Beneath the tilting frame of an outdoor camera head hangs a box for its electronics, 12 a year. Measured from the centre of its top face, with the lens to the front, it is held by four M3 screws 18 mm to either side, at 0 and 9 mm to the rear, and houses a 64 x 44 mm supply board, a 56 x 29 mm motor board and a video sender of 30 x 32 x 16.5 mm, whose two sockets must be reached from behind. Six more sealed cables enter, four from the left as one faces the lens and two from the rear; the supply gives up to 36 W and loses about 4 W as heat, the sender gives off 2 W more, rain must stay out, and the boards must be reachable from below without taking the box off.

Heat and rain both favour a closed metal box, and at a dozen a year it is hollowed from solid 6061. It opens downward, so the lid comes off for service while the box stays on the frame.

Laid in a row, the three units fit 77 x 130 mm. The sender sets the height: 2.5 mm of wall, a 4 mm boss and its 16.5 mm make 23, and the box is 24 mm high. The heads of the sender's screws add 1.4 mm and stand 0.4 mm past the rim, so the lid must lie on a gasket that is 1 mm thick when squeezed, which leaves them 0.6 mm. The bosses lift the boards off the wall, and a soft pad can carry the supply's heat across that gap. The outside is about 0.03 m²; at 10 W/m²K, the 6 W of supply and sender warm it by some 20 degrees, and each watt that the motor board loses adds 3.3.

The walls are 2.5 mm, with solid corners for the lid's M2.5 threads. Six 7.5 mm ports take rubber grommets, and two of 11.5 mm let plugs reach the sender's sockets. Foam in the 1 mm between the sender and the rear wall must seal these two, and the four frame screws need sealant under their heads, as water can lie on the roof.

CAD program (build123d, mm):

```python
"""Head box. Z = 0 lies against the roll frame; it opens downward."""

import math
from build123d import *

def corners(x, y, about=(0, 0)):
    return [(about[0] + i * x, about[1] + j * y) for i, j in ((1, 1), (-1, 1), (-1, -1), (1, -1))]


def pair(x, y=0):
    return [(x, y), (-x, y)]


PITCH = {2: 0.4, 2.5: 0.45, 3: 0.5, 4: 0.7, 5: 0.8, 6: 1.0, 8: 1.25}
CLEAR = {2: 2.4, 2.5: 2.9, 3: 3.4, 4: 4.5, 5: 5.5}
SERVO_HOLES = pair(24.5)
BOX_SIZE, BOX_WALL, BOX_BOSS = (77, 130, 24), 2.5, 4
BOX_SCREWS, BOX_LID_SCREWS = corners(18, 4.5, (0, 4.5)), corners(34, 60.5)
SUPPLY_HOLES = corners(28, 18)
SUPPLY_AT = (0, -3)
ROLL_BOARD_AT = (0, -43)
SENDER_SIZE, SENDER_AT, SENDER_SCREWS, SENDER_SOCKETS, SENDER_PORT_D = (30, 32, 16.5), (-11.5, 45.5), pair(9), pair(7), 11.5
UP, DOWN = (Align.CENTER, Align.CENTER, Align.MIN), (Align.CENTER, Align.CENTER, Align.MAX)
UPWARD = Rot(-90, 0, 0)


def top(z):
    return Plane.XY.offset(z)


def drill(face, spots, d, depth):
    """Holes from a face downward, or upward for a negative depth."""
    with Locations(*[face * Pos(*spot) for spot in spots]):
        Cylinder(d / 2, abs(depth), align=DOWN if depth > 0 else UP, mode=Mode.SUBTRACT)


def tap(face, spots, d, depth):
    """Blind threads, drilled three pitches deeper."""
    drill(face, spots, d, depth)
    drill(face, spots, d - PITCH[d], depth + math.copysign(3 * PITCH[d], depth))


MIDDLE = [(0, 0)]
BOX_BOSSES = [(at[0] + x, at[1] + y) for at, holes in ((SUPPLY_AT, SUPPLY_HOLES), (ROLL_BOARD_AT, SERVO_HOLES), (SENDER_AT, SENDER_SCREWS)) for x, y in holes]
BOX_PORT_Z = -16
SIDE_PORTS = [Pos(-BOX_SIZE[0] / 2, y, BOX_PORT_Z) * Rot(0, -90, 0) for y in (-48, -34, -8, 8)]
REAR_PORTS = [Pos(x, BOX_SIZE[1] / 2, BOX_PORT_Z) * Rot(-90, 0, 0) for x in (10, 22)]
SENDER_PORTS = Pos(SENDER_AT[0], BOX_SIZE[1] / 2, -BOX_WALL - BOX_BOSS - SENDER_SIZE[2] / 2) * UPWARD


def box_room():
    width, length, _ = BOX_SIZE
    with BuildSketch() as room:
        Rectangle(width - 2 * BOX_WALL, length - 2 * BOX_WALL)
        with Locations(*corners(width / 2, length / 2)):
            Rectangle(18, 18, mode=Mode.SUBTRACT)
        fillet(room.vertices(), 3.2)
    return room.sketch


width, length, height = BOX_SIZE
with BuildPart() as part:
    with BuildSketch():
        RectangleRounded(width, length, 3)
    extrude(amount=-height)
    extrude(Pos(0, 0, -BOX_WALL) * box_room(), height, dir=(0, 0, -1), mode=Mode.SUBTRACT)
    with Locations(*[(x, y, -BOX_WALL) for x, y in BOX_BOSSES]):
        Cylinder(2.6, BOX_BOSS, align=DOWN)
    tap(top(-BOX_WALL - BOX_BOSS), BOX_BOSSES, 2.5, -4.2)
    drill(top(0), BOX_SCREWS, CLEAR[3], BOX_WALL)
    tap(top(-height), BOX_LID_SCREWS, 2.5, -7)
    for place in SIDE_PORTS + REAR_PORTS:
        drill(place, MIDDLE, 7.5, BOX_WALL)
    drill(SENDER_PORTS, SENDER_SOCKETS, SENDER_PORT_D, BOX_WALL)

result = part.part
```
